A ward robot watches the floor ahead with a small depth camera at the hem of its skirt, and this part holds it there. The camera is 46 mm wide, 10 high and 12 deep with round ends. It must look level and straight ahead from 231 above the floor, with a view of 87 by 58 degrees that nothing may cut. The skirt slopes strongly here: its front is 224 ahead of the robot's centre at 217 high, 250 at 234 and 261 at 268, and it ends at 216. A 9 mm hole in the skirt at 233 high passes the lead. Nothing may reach further than 280 ahead. The part is seen, and is wiped every day; 50 a year.

The skirt slopes away under the camera, so the part is a wedge: a level seat in front, and a back that copies the skirt with 0.15 mm left for glue. That double-curved back suits printing in PA12, which at 50 a year needs no mould. It is filled and painted like the skirt, so that it wipes clean.

The front is 58 x 24 mm with 8 mm corners, 268 ahead of the centre and so inside the limit. Its lower edge is at 219, just above the hem. The camera sits in a pocket 0.3 mm larger than itself and 12.15 deep, so its face is flush and no rim cuts the view. Half of 58 degrees below level, the view meets the floor 231 / tan 29 = 417 mm ahead. About 6 mm of material stays at each end of the pocket and 7 above and below it. A 9 mm hole runs from its floor to the hole in the skirt. The front edges are rounded by 2 mm.

The model, in CadQuery:

```python
"""Camera pod."""

import math
import cadquery as cq

BOND = 0.15  # glue line
DRAFT = 3  # of the body shells at their parting
PARTING_PAST = 12  # the forming tool runs on so far behind the parting
BODY_ROWS = tuple((z, -half, half, -deep, deep, PARTING_PAST, full) for z, half, deep, full in [  # the back repeats the front
    (196, 140, 140, 2.8), (207, 190, 192, 2.8), (217, 220, 224, 2.8), (234, 245, 250, 2.8), (268, 259, 261, 2.8),
    (320, 260, 259, 2.8), (420, 248, 240, 2.8), (505, 232, 219, 2.8), (590, 216, 197, 2.8), (660, 205, 181, 2.8),
    (730, 200, 172, 2.9), (800, 199, 170, 2.9), (870, 199, 168, 2.9), (928, 198, 160, 2.9), (965, 196, 146, 2.9),
    (995, 185, 126, 2.9), (1016, 162, 104, 2.8), (1026, 130, 87, 2.5), (1031, 95, 68, 2.2), (1036, 55, 42, 2)])
POD_Z, POD, POD_FACE, DEPTH_CAMERA = 231, (58, 24), -268, (46, 10, 12)
POD_LEAD = 9


def tan(degrees):
    return math.tan(math.radians(degrees))


def even(rows, count):
    """Rows at even steps, on smooth curves through the given ones."""
    steps = [math.hypot(b[0] - a[0], max(abs(v - u) for u, v in zip(a[1:5], b[1:5]))) for a, b in zip(rows, rows[1:])]
    rates = [[(v - u) / h for u, v in zip(a, b)] for a, b, h in zip(rows, rows[1:], steps)]
    slopes = [rates[0], *([(p * k + q * h) / (h + k) for p, q in zip(a, b)] for a, b, h, k in zip(rates, rates[1:], steps, steps[1:])), rates[-1]]
    out = []
    for i in range(count):
        s, k = i * sum(steps) / (count - 1), 0
        while k < len(steps) - 1 and s > steps[k]:
            s, k = s - steps[k], k + 1
        t, h = s / steps[k], steps[k]
        weights = ((1 + 2 * t) * (1 - t) ** 2, t * t * (3 - 2 * t), t * (1 - t) ** 2 * h, t * t * (t - 1) * h)
        out.append([sum(w * v for w, v in zip(weights, values)) for values in zip(rows[k], rows[k + 1], slopes[k], slopes[k + 1])])
    return out


def spot(row, angle):
    z, x0, x1, y0, y1, mid, full = row
    c, s = math.cos(angle), math.sin(angle)
    r = (abs(c) ** full + abs(s) ** full) ** (-1 / full)
    return cq.Vector((x0 + x1) / 2 + (x1 - x0) / 2 * r * c, mid + (y1 - mid if s > 0 else mid - y0) * r * s, z)


def skin(rows, wall, count):
    """A smooth half solid along z through rows, wall smaller all over: the side toward -y, with draft at its parting."""
    rows, rings = even(rows, count), []
    angles = [math.pi * k / 16 for k in range(16, 33)]
    for i, row in enumerate(rows):
        below, above, points = rows[max(i - 1, 0)], rows[min(i + 1, count - 1)], []
        for a in angles:
            point = spot(row, a)
            out = (spot(row, a + 0.01) - spot(row, a - 0.01)).cross(spot(above, a) - spot(below, a)).normalized()
            deep = row[5] - point.y
            point = point - out * (wall + tan(DRAFT) * deep * (1 - deep / (row[5] - row[3])))
            if i in (0, count - 1):
                point = cq.Vector(point.x, point.y, row[0] + (-wall if i else wall))
            points.append(point)
        curve = cq.Edge.makeSpline(points, parameters=list(range(len(points))))
        rings.append(cq.Wire.assembleEdges([curve, cq.Edge.makeLine(points[-1], points[0])]))
    return cq.Solid.makeLoft(rings)


def body_skin(wall=0):
    return skin(BODY_ROWS, wall, 44)


def frontal():
    """Sketch (x, z) on the pod's face, normal -y."""
    return cq.Workplane("XZ", origin=(0, POD_FACE, POD_Z))


pod = (
    frontal()
    .rect(*POD)
    .extrude(-60)
    .edges("|Y")
    .fillet(8)
    .faces("<Y")
    .edges()
    .fillet(2)
    .cut(cq.Workplane(obj=body_skin(-BOND)))
)
camera = frontal().slot2D(DEPTH_CAMERA[0] + 0.3, DEPTH_CAMERA[1] + 0.3).extrude(-DEPTH_CAMERA[2] - BOND)
lead = frontal().circle(POD_LEAD / 2).extrude(-60)

result = pod.cut(camera).cut(lead)
```
